Design the outer side of a hollow track wheel, 200 a year, which takes up to 19 N m from the hub and passes it to the wheel's rim. Distances run outboard from the wheel's middle plane: the hub's 68 mm flange ends at 23 mm, with a 23.95 mm spigot beyond it and three M5 threads on a 29 mm radius; the rim, 171.5 mm outside and 153 mm inside, also ends at 23 mm, with eleven M3 threads on an 81 mm radius and, midway between them, eleven notches 20 mm wide that are open toward this part and must be closed from 13 mm outward, to hold the track's lugs sideways. A fixed beam crosses the wheel's face at 31.8 mm, and the wheel runs in mud.

Rubber lugs rub against this part in wet grit, so I mill it from acetal, which slides well and doesn't corrode.

A 7 mm web lies on the hub's flange and the rim's end. Eleven dogs stand 10 mm inward from it and fill the outer ends of the notches, 19.8 mm wide in 20. They do two jobs: they close the pockets, and they drive the rim. Even if one dog took all the torque, 19,000 / 81 = 235 N on a 10 × 9.25 mm flank is only 2.5 MPa.

The web's outer face is at 30 mm, which leaves 1.8 mm to the beam. No screw head may stand out, so the M5 holes are countersunk and the M3 heads sit in 3.5 mm counterbores.

Six 38 mm holes lighten the web and let mud out of the wheel. Three curved slots lie between the hub screws.

The model, in build123d:

```python
"""Wheel disc."""

import math
from functools import cache
from build123d import *

CLEAR = {1.6: 1.8, 3: 3.4, 4: 4.5, 5: 5.5, 6: 6.6, 8: 9, 10: 11}
SINK = 2.24  # head of an ISO 10642 screw, in diameters
WHEEL_R = 85.75
WHEEL_HALF, WHEEL_WEB, WHEEL_INSIDE_R, POCKETS, POCKET = 30, 7, 76.5, 11, (20, 13)
WHEEL_HOLES, WHEEL_HOLE_D, WHEEL_HOLE_R, RIM_SCREW_R, HUB_SCREW_R = 6, 38, 56, 81, 29
KIDNEY_R, KIDNEY_WIDTH, KIDNEY_SPAN = 24.5, 11, 50
HUB_D = 24
HEAD = (Align.CENTER, Align.CENTER, Align.MAX)


def polar(r, degrees):
    return r * math.cos(math.radians(degrees)), r * math.sin(math.radians(degrees))


def bore(d, depth):
    Cylinder(d / 2, depth, align=HEAD, mode=Mode.SUBTRACT)


def sunk(d, depth):
    """Clearance hole and countersink for an ISO 10642 screw."""
    bore(CLEAR[d], depth)
    Cone(CLEAR[d] / 2, SINK * d / 2, (SINK * d - CLEAR[d]) / 2, align=HEAD, mode=Mode.SUBTRACT)


HUB_FACE = WHEEL_HALF - WHEEL_WEB
HUB_SCREWS = [polar(HUB_SCREW_R, 120 * k) for k in range(3)]
RIM_SCREWS = [polar(RIM_SCREW_R, 360 * (k + 0.5) / POCKETS) for k in range(POCKETS)]
RIM_HEAD = 3.5


def wheel_web():
    with BuildSketch() as web:
        Circle(WHEEL_R)
        Circle(HUB_D / 2, mode=Mode.SUBTRACT)
        with PolarLocations(WHEEL_HOLE_R, WHEEL_HOLES):
            Circle(WHEEL_HOLE_D / 2, mode=Mode.SUBTRACT)
        for k in range(3):
            SlotArc(Edge.make_three_point_arc(*[polar(KIDNEY_R, 60 + 120 * k + j * KIDNEY_SPAN / 2) for j in (-1, 0, 1)]), KIDNEY_WIDTH, mode=Mode.SUBTRACT)
    return web.sketch


def wheel_rim(notch, mode):
    """The rim between its notches, or what stands in them."""
    with BuildSketch() as rim:
        Circle(WHEEL_R)
        Circle(WHEEL_INSIDE_R, mode=Mode.SUBTRACT)
        with PolarLocations(RIM_SCREW_R, POCKETS):
            notches = Rectangle(20, notch, mode=Mode.PRIVATE)
        add(notches, mode=mode)
    return rim.sketch


@cache
def make_wheel_disc():
    """Its dogs close the outer ends of the rim's notches, and drive the rim."""
    with BuildPart() as disc:
        extrude(Pos(0, 0, HUB_FACE) * wheel_web(), amount=WHEEL_WEB)
        extrude(Pos(0, 0, POCKET[1]) * wheel_rim(POCKET[0] - 0.2, Mode.INTERSECT), amount=HUB_FACE - POCKET[1])
        with Locations(*[(x, y, WHEEL_HALF) for x, y in RIM_SCREWS]):
            bore(CLEAR[3], WHEEL_WEB)
            bore(6, RIM_HEAD)
        with Locations(*[(x, y, WHEEL_HALF) for x, y in HUB_SCREWS]):
            sunk(5, WHEEL_WEB)
    return disc.part


result = make_wheel_disc()
```
